The soldering iron turns on a shaft with two 7001 angular-contact bearings, each 12 x 28 x 8 mm, mounted back to back as a preloaded matched pair. Design the ring that keeps their inner rings apart. It slides over the 12 mm shaft and turns with it at up to 300 degrees/s. The inner rings' faces end at about 17 mm diameter. Around it stands a fixed sleeve of 24 mm bore and 37 mm length, which spaces the outer rings, and the bearings must keep the preload they were supplied with. An M10 x 1 nut clamps the stack; allow 2 kN. 300 are needed a year.

Length is what matters here. If this ring is shorter than the fixed sleeve, the nut adds preload; if it is longer, the preload is lost. Both are therefore ground to 37 mm side by side in one setting, which makes them equal whatever the exact size turns out to be.

The ring is turned and drilled from 303 stainless bar, which cuts freely and needs no coating that would spoil the ground faces. Its bore is 12.2 mm, so it slides on and the bearings alone centre the shaft. The outside is 15.5 mm. That stays inside the inner rings' faces and leaves 4.25 mm to the sleeve all round.

The section is 72 mm², so 2 kN gives 28 MPa, far below yield.

The model, in build123d:

```python
"""Inner spacer. Ground to length together with the outer spacer, so that the matched pair keeps the preload ground into its rings."""

from build123d import *

R_SPREAD = 37
ABOVE = (Align.CENTER, Align.CENTER, Align.MIN)


def direction(way):
    return Vector([int(way[0] + "1") * (axis == way[1]) for axis in "xyz"])


def on(way, level, points=((0, 0),)):
    """Spots on a face that looks along way ("+z", "-y", ...); points give the two other coordinates."""
    k = "xyz".index(way[1])
    across = (0, 1, 0) if k == 0 else (1, 0, 0)
    return [Plane((*p[:k], level, *p[k:]), across, direction(way)).location for p in points]


def boss(spots, d, height):
    with Locations(spots):
        Cylinder(d / 2, height, align=ABOVE)


INNER_SPACER = (15.5, 12.2)

with BuildPart() as spacer:
    boss(on("+z", 0), INNER_SPACER[0], R_SPREAD)
    Hole(INNER_SPACER[1] / 2)

result = spacer.part
```
